The fixed foot of a bench-mounted robot arm; it houses the shoulder drive. Datum: shoulder axis on the bench face, x to the rear, mm.
- Bench: M8 bolts at (−30, ±60) and at either (90, ±60) or (105, ±60); locating pin 6 at (−10, 62), which with a side fence must fix the yaw.
- Reducer from above: body 70, flange 86 seated at z 137.5, twelve M3 on a 78 circle. Below it, a 78 flange reaches z 92.5 and a motor, 80 across corners, z 8.5.
- On top: PG21 gland at (96, 0), M8 sensor at (58, 0).
- Harness tie: horizontal M4 at (85.5, −15.7, 112).
- Earth: M4 screw with a toothed washer, from above into the foot at (118, −57).
- Flat plates close the bottom and rear; wiring needs a rear opening of 70 × 100.
- The arm's stop, a 13 mm post 61 from the axis reaching down to z 130.5, must meet the base 135° either side of the front, with 1.9 kN.
- Shoulder torque 56 N m; 120 N down at 400 mm.
- The robot may weigh 20 kg. Dry indoors. 3,650 a year.

A steady, stiff foot matters here more than weight, and the mass limit leaves room, so I choose grey iron, sand cast round one core. Side walls are 9 mm, the rear 12 and the roof 7.5. The core stays 3 mm clear of motor and flange; the reducer's seat is bored in the roof and is 7.5 mm high. The cut runs on to 17 mm deep, as the core leaves only 1 mm round the reducer there.

The round turret, 92 mm across, runs back into a deck that narrows to 44 mm round the conduit gland. The deck's sloping flanks are the stop faces: a 13 mm post at 61 mm radius meets them at 135°.

The foot is 11 mm thick, with spot faces for the bolts' washers. The rear holes on each side are 15 mm apart and the washers 16 mm across, so only one of the two takes a bolt. Four bolts are ample: 120 N at 400 mm pulls the rear pair with about 0.3 kN. Its lower 5 mm are milled to 137 mm wide in the same set-up as the 6 mm hole, so that pin and fence fix place and yaw. The fence must be less than 5 mm high, as the cast foot above stands 1.3 mm further out. A cast lug inside takes the tie's screw. The bottom plate lies in a 3 mm recess, clear of the bench.

The part in FreeCAD (millimetres):

```python
"""Base."""

import math
import FreeCAD as App
import Part
from FreeCAD import Vector


def slope(angle):
    return math.tan(math.radians(angle))


def polar(r, angle, about=(0, 0)):
    return about[0] + r * math.cos(math.radians(angle)), about[1] + r * math.sin(math.radians(angle))


def mirrored(spots):
    return [(x, side * y) for x, y in spots for side in (-1, 1)]


def level(spots, z):
    return [(x, y, z) for x, y in spots]


def bridge(a, b, r):
    """The circle of radius r (negative: hollow) that touches the circles a and b, each (x, y, r), of an anticlockwise outline."""
    p, q, d = abs(r - a[2]), abs(r - b[2]), math.dist(a[:2], b[:2])
    turn = math.degrees(math.acos((p * p + d * d - q * q) / (2 * p * d)))
    return *polar(p, math.degrees(math.atan2(b[1] - a[1], b[0] - a[0])) + math.copysign(turn, r), a), r


def both_sides(circles):
    """A half outline, listed from +x to -x on the +y side, completed by its mirror image."""
    return [*circles, *((x, -y, r) for x, y, r in circles[::-1] if abs(y) > 1e-6)]


def outline(circles, inset=0, z=0):
    """The string drawn anticlockwise round circles (x, y, r) at height z; it runs outside those with a negative r."""
    circles = [(x, y, r - inset) for x, y, r in circles]
    pairs = list(zip(circles, circles[1:] + circles[:1]))
    leans = [max(-1, min(1, round((a[2] - b[2]) / math.dist(a[:2], b[:2]), 11))) for a, b in pairs]
    normals = [math.degrees(math.atan2(b[1] - a[1], b[0] - a[0]) - math.acos(lean)) for (a, b), lean in zip(pairs, leans)]
    edges = []
    for k, (a, b) in enumerate(pairs):
        sweep = (normals[k] - normals[k - 1]) % 360 - 360 * (a[2] < 0)
        edges.append(Part.Arc(*(Vector(*polar(a[2], normals[k - 1] + sweep * t, a), z) for t in (0, 0.5, 1))).toShape())
        start, end = polar(a[2], normals[k], a), polar(b[2], normals[k], b)
        if math.dist(start, end) > 1e-4:
            edges.append(Part.LineSegment(Vector(*start, z), Vector(*end, z)).toShape())
    return Part.Wire(edges)


def oblong(x0, x1, y0, y1, r):
    return [(x1 - r, y1 - r, r), (x0 + r, y1 - r, r), (x0 + r, y0 + r, r), (x1 - r, y0 + r, r)]


def drafted(circles, inset, start, end, draft):
    """A prism over an outline from height start to end that narrows by draft on its way."""
    far_inset = inset + abs(end - start) * slope(draft)
    return Part.makeLoft([outline(circles, inset, start), outline(circles, far_inset, end)], True, True)


def across(wire, half=150):
    """A side view (x, z) drawn right through the piece."""
    face = Part.Face(wire).rotated(Vector(0, 0, 0), Vector(1, 0, 0), 90)
    return face.translated(Vector(0, half, 0)).extrude(Vector(0, -2 * half, 0))


def turned(*points):
    """The solid that the half section (r, z) sweeps about z."""
    section = Part.makePolygon([Vector(r, 0, z) for r, z in (*points, points[0])])
    return Part.Face(section).revolve(Vector(0, 0, 0), Vector(0, 0, 1), 360)


def peg(r, start, end, draft):
    """A round boss or core pin of radius r at height start that narrows by draft toward end."""
    return turned((0, start), (r, start), (r - abs(end - start) * slope(draft), end), (0, end))


def rim(part, picked):
    """The edges at which the picked faces meet the rest."""
    edges = [e for f in part.Faces if picked(f) for e in f.Edges]
    return [e for e in edges if sum(e.isSame(other) for other in edges) == 1]


PITCH = {3: 0.5, 4: 0.7, 5: 0.8, 10: 1.5}
LEAD_IN = 0.5
SAND_STOCK = 2.5


def bore(d, depth, lead=LEAD_IN):
    """A seat with its lead-in, from z = 0 down."""
    return turned((0, 0), (d / 2 + lead, 0), (d / 2, -lead), (d / 2, -depth), (0, -depth))


def drill_depth(m, depth):
    return depth + 2 * PITCH[m]


def tapped(m, depth):
    """A blind thread with the rest of its drilled hole, from z = 0 down."""
    core, end = (m - PITCH[m]) / 2, drill_depth(m, depth)
    return turned((0, 0), (m / 2, 0), (m / 2, -depth), (core, -depth), (core, -end), (0, -end - core / slope(59)))


GEAR_CIRCLE, GEAR_BODY = 78, 70
GEAR_SCREWS = 12
FOOT_T, FOOT_HALF, FOOT_DRAFT = 11, 70, 2
BASE_FRONT_R, BASE_HIP_Y, BASE_FLANK, BASE_DRAFT = 51.5, 58, 51, 1
REAR_X, REAR_LEAN = 126, 3
LEDGE_LOW, LEDGE_HIGH, BASE_TOP = 111, 131, 137.5
TURRET_R, DECK_R, DECK_EDGE, CONDUIT_X = 46, 22, 2, 96
BASE_WALL, REAR_WALL, DECK_WALL, DECK_T = 9, 12, 6.5, 7.5
DRIVE_ROOM, SEAT_DEPTH = [(44.5, -SAND_STOCK - 1), (43.2, 103), (41, 109), (38.7, 111.5), (38.5, 121.5), (34, 126)], 17
BOLT_D, BOLTS = 9, mirrored([(-30, 60), (90, 60), (105, 60)])  # for M8
BOLT_SEAT_D, BOLT_SEAT_Z = 17.5, 9.5  # spot faces for ISO 7089 washers
LOCATING_D, LOCATING_HOLE = 6, (-10, 62)  # 6 H7
EARTH_HOLE = (118, -57)
DATUM_HALF, DATUM_H, DATUM_RELIEF_R = 68.5, 5, 4
SENSOR_D = 8
SENSOR_R = 58
BOTTOM_SUNK = 3
BOTTOM_SCREWS = mirrored([(24, 54), (112, 46)])
BASE_FRONT, BASE_HIP = (0, 0, BASE_FRONT_R), (40, BASE_HIP_Y - 40, 40)
BASE_SIDE = [(86, BASE_FLANK + 60, -60), BASE_HIP, bridge(BASE_HIP, BASE_FRONT, 110), BASE_FRONT]
BASE_PLAN = both_sides([(140, BASE_FLANK - 20, 20), *BASE_SIDE])
BOTTOM_PLAN, BOTTOM_INSET = both_sides([(REAR_X - 8.5, 44, 8.5), (24, 49.5, 12), BASE_FRONT]), 1.8
LEDGE = [(160, LEDGE_HIGH - 10, 10), (68, LEDGE_HIGH - 60, 60), (-8, LEDGE_LOW + 70, -70), (-70, LEDGE_LOW - 10, 10), (-70, -20, 10), (160, -20, 10)]
DECK_PLAN = [(CONDUIT_X, 0, DECK_R), (0, 0, TURRET_R)]
FOOT_CORNER = (-31, FOOT_HALF - 13, 13)
FOOT_PLAN = both_sides([(109, FOOT_HALF - 18, 18), FOOT_CORNER, bridge(FOOT_CORNER, (FOOT_CORNER[0], -FOOT_CORNER[1], FOOT_CORNER[2]), 200)])
DATUM_CORNERS = [(REAR_X - 6.5, 44, 9), (BOLTS[-1][0], DATUM_HALF - 9, 9)]
DATUM_PLAN = both_sides([DATUM_CORNERS[0], bridge(*DATUM_CORNERS, -DATUM_RELIEF_R), DATUM_CORNERS[1], (-60, DATUM_HALF - 9, 9)])
REAR = App.Placement(Vector(REAR_X, 0, FOOT_T), App.Rotation(Vector(0, 1, 0), Vector(0, 0, 1), Vector(1, 0, slope(REAR_LEAN)), "ZXY"))
WINDOW_PLAN = oblong(-35, 35, 4.5, 107, 5)
PANEL_SCREWS = [(side * 40, v) for v in (14, 102) for side in (-1, 1)]
PG21_D = 28.3
TIE_BUNDLE, TIE_T, TIE_HEAD, TIE_HOLE = 13.4, 1.2, (6.4, 8.8, 4.6), 4.4
TIE_BACK, TIE_ASIDE = (TIE_BUNDLE + TIE_T + TIE_HEAD[0]) / 2, TIE_BUNDLE / 2 + TIE_HEAD[2] + TIE_HOLE
TIE_SEAT, TIE_LUG_T, TIE_LUG_EDGE = (CONDUIT_X - TIE_BACK, -TIE_ASIDE, 112), 10, 6
DOG_1 = (SENSOR_R, 0)


def trim_rear(shape, depth=0):
    """The shape without all that lies behind the rear face, or behind a plane at that depth under it."""
    waste = Part.makeBox(400, 400, 100, Vector(-200, -200, -depth))
    return shape.cut(waste.transformed(REAR.toMatrix()))


def base_body(wall=0, rear=0, roof=0, deck_plan=DECK_PLAN):
    """The base without its foot, or the room inside walls of those thicknesses."""
    body = drafted(BASE_PLAN, wall - (FOOT_T + SAND_STOCK + 1) * slope(BASE_DRAFT), -SAND_STOCK - 1, BASE_TOP, BASE_DRAFT)
    body = trim_rear(body, rear)
    body = body.makeFillet(4, [e for e in body.Edges if e.BoundBox.ZLength > 50 and e.CenterOfMass.x > 100])
    body = body.common(across(outline(LEDGE, roof)))
    body = body.makeFillet(2.5, rim(body, lambda f: f.CenterOfMass.z > 90))
    deck = drafted(deck_plan, 0, BASE_TOP - roof, 95, -BASE_DRAFT)
    deck = deck.makeFillet(DECK_EDGE, [e for e in deck.Edges if e.CenterOfMass.z > BASE_TOP - roof - 0.1])
    return body.fuse(deck).removeSplitter()


def foot_blend():
    """The cove between the base's wall and its foot; it fades out at the round front and the rear face."""
    blend = drafted(BASE_PLAN, -FOOT_T / 2 * slope(BASE_DRAFT), FOOT_T / 2, 2 * FOOT_T, BASE_DRAFT)
    slab = Part.makeBox(300, 200, FOOT_T / 2, Vector(CONDUIT_X / 2 - 150, -100, FOOT_T / 2))
    blend = blend.fuse(slab).removeSplitter()
    corner = []
    for e in blend.Edges:
        c = e.CenterOfMass
        if abs(c.z - FOOT_T) < 1e-3 and abs(c.y) < 90 and -90 < c.x < 180:
            corner.append(e)
    blend = blend.makeFillet(2, corner)
    blend = blend.common(drafted(FOOT_PLAN, 2.2, FOOT_T / 2, FOOT_T + 3, FOOT_DRAFT))
    return trim_rear(blend, 12)


def base_window():
    return drafted(WINDOW_PLAN, 0, 0, -REAR_WALL - 1, 5).transformed(REAR.toMatrix())


def base_room():
    """All that the core forms: the room for the drive, the rear window and the hole in the turret"""
    room = base_body(BASE_WALL, REAR_WALL, DECK_T, [(CONDUIT_X, 0, DECK_R - DECK_WALL), (0, 0, GEAR_BODY / 2 + 1)])
    room = room.fuse(turned((0, DRIVE_ROOM[0][1]), *DRIVE_ROOM, (0, DRIVE_ROOM[-1][1]))).removeSplitter()
    room = room.fuse(peg(GEAR_BODY / 2 - SAND_STOCK, BASE_TOP - DECK_T, BASE_TOP + SAND_STOCK, 2)).removeSplitter()
    room = room.fuse(base_window()).removeSplitter()
    # for the harness's tie
    x, y, z = TIE_SEAT
    lug = Part.makeBox(TIE_LUG_T, BASE_FLANK + y + TIE_LUG_EDGE, BASE_TOP - z, Vector(x - TIE_LUG_T, -BASE_FLANK, z - TIE_LUG_EDGE))
    lug = lug.makeFillet(1.5, lug.Edges)
    return room.cut(lug)


def base_outside():
    foot = drafted(FOOT_PLAN, -SAND_STOCK * slope(FOOT_DRAFT), -SAND_STOCK, FOOT_T, FOOT_DRAFT)
    foot = foot.makeFillet(1.5, [e for e in foot.Edges if e.CenterOfMass.z > FOOT_T - 0.1])
    return foot.fuse([foot_blend(), base_body()]).removeSplitter()


base = base_outside().cut(base_room())
base = base.cut(Part.makeBox(400, 400, 10, Vector(-200, -200, -10)))
base = base.cut(Part.Face(outline(BOTTOM_PLAN, BOTTOM_INSET)).extrude(Vector(0, 0, BOTTOM_SUNK)))
surround = Part.makeBox(4 * REAR_X, 4 * FOOT_HALF, DATUM_H, Vector(-2 * REAR_X, -2 * FOOT_HALF, 0))
base = base.cut(surround.cut(Part.Face(outline(DATUM_PLAN)).extrude(Vector(0, 0, DATUM_H))))

down = Vector(0, 0, -1)
base = base.cut(bore(GEAR_BODY, SEAT_DEPTH).translated(Vector(0, 0, BASE_TOP)))
holes = []
for k in range(GEAR_SCREWS):
    holes.append(tapped(3, 9).translated(Vector(*polar(GEAR_CIRCLE / 2, k * 360 / GEAR_SCREWS), BASE_TOP)))
holes.append(Part.makeCylinder(SENSOR_D / 2, DECK_T, Vector(*DOG_1, BASE_TOP), down))
holes.append(Part.makeCylinder(PG21_D / 2, DECK_T + DECK_EDGE, Vector(CONDUIT_X, 0, BASE_TOP), down))
base = base.cut(holes)

for spot in level(BOLTS, BOLT_SEAT_Z):
    base = base.cut(Part.makeCylinder(BOLT_SEAT_D / 2, FOOT_T, Vector(*spot)))
    base = base.cut(Part.makeCylinder(BOLT_D / 2, FOOT_T, Vector(*spot), down))

holes = [
    Part.makeCylinder(LOCATING_D / 2, FOOT_T, Vector(*LOCATING_HOLE, 0)),
    Part.makeCylinder(2, FOOT_T, Vector(*EARTH_HOLE, 0)),
]
for spot in level(BOTTOM_SCREWS, BOTTOM_SUNK):
    holes.append(tapped(3, 7).rotated(Vector(0, 0, 0), Vector(1, 0, 0), 180).translated(Vector(*spot)))
for u, v in PANEL_SCREWS:
    holes.append(tapped(4, 7.5).transformed((REAR * App.Placement(Vector(u, v, 0), App.Rotation())).toMatrix()))
holes.append(Part.makeCylinder(2, TIE_LUG_T, Vector(*TIE_SEAT), Vector(-1, 0, 0)))
base = base.cut(holes)

result = base.removeSplitter()
Part.show(result)
```
